Three identical links guide a desktop robot's arm so that its wrist stays level. Each joins two parallel pivots exactly 100 mm apart and carries force only along its length: up to 80 N, push or pull, when a servo stalls.

The pivots are fixed brass sleeves of 3.94 mm. Where a link has a sleeve to itself, the faces on either side leave 5.0 mm. At one joint two links share a sleeve with 9.8 mm between its faces, and they must not rub. Joints swing up to 90 degrees, many thousand times, without oil. The arm's own weight loads its motors, so keep the links light. We need 60 a year.

The 5.0 mm space sets the thickness: 4.5 mm leaves room for 0.3 mm beside the fixed face and 0.2 mm of end play. Two such links in 9.8 mm leave 0.8 mm in all.

The width of 8.5 mm leaves 2.25 mm of plastic on each side of the eye. There 80 N acts on (8.5 − 4) × 4.5 = 20 mm², or 4 MPa. Pushing is the harder case. With PLA at 3 GPa, a solid bar of this section buckles at about 190 N over 100 mm, a little over twice the load; the printed bar, which isn't filled solid, bears somewhat less. PETG is softer and would give some of that away.

The bar is printed flat, so the layers run along the pull. Printed holes are neither round nor exact enough for a level wrist, so both eyes are reamed to 4 mm, with a small lead-in on one side. The ends are rounded about the pivots. Nothing else is needed.

CAD program (OpenSCAD, mm):

```openscad
// Link bar.

$fn = 96;

LINK = 100;
BAR_W = 8.5;
BAR_T = 4.5;
PIVOT_BORE = 4;

eps = 0.01;

pivots = [0, LINK];

// Bore down from z = 0, with an optional 45 degree lead-in at the mouth
module bore(d, depth, lead = 0) {
    translate([0, 0, -depth - eps])
        cylinder(d = d, h = depth + 2 * eps);
    if (lead > 0)
        translate([0, 0, -lead])
            cylinder(r1 = d / 2, r2 = d / 2 + lead + eps, h = lead + eps);
}

difference() {
    linear_extrude(BAR_T)
        hull()
            for (x = pivots)
                translate([x, 0])
                    circle(d = BAR_W);

    for (x = pivots)
        translate([x, 0, BAR_T])
            bore(PIVOT_BORE, BAR_T, 0.3);
}
```
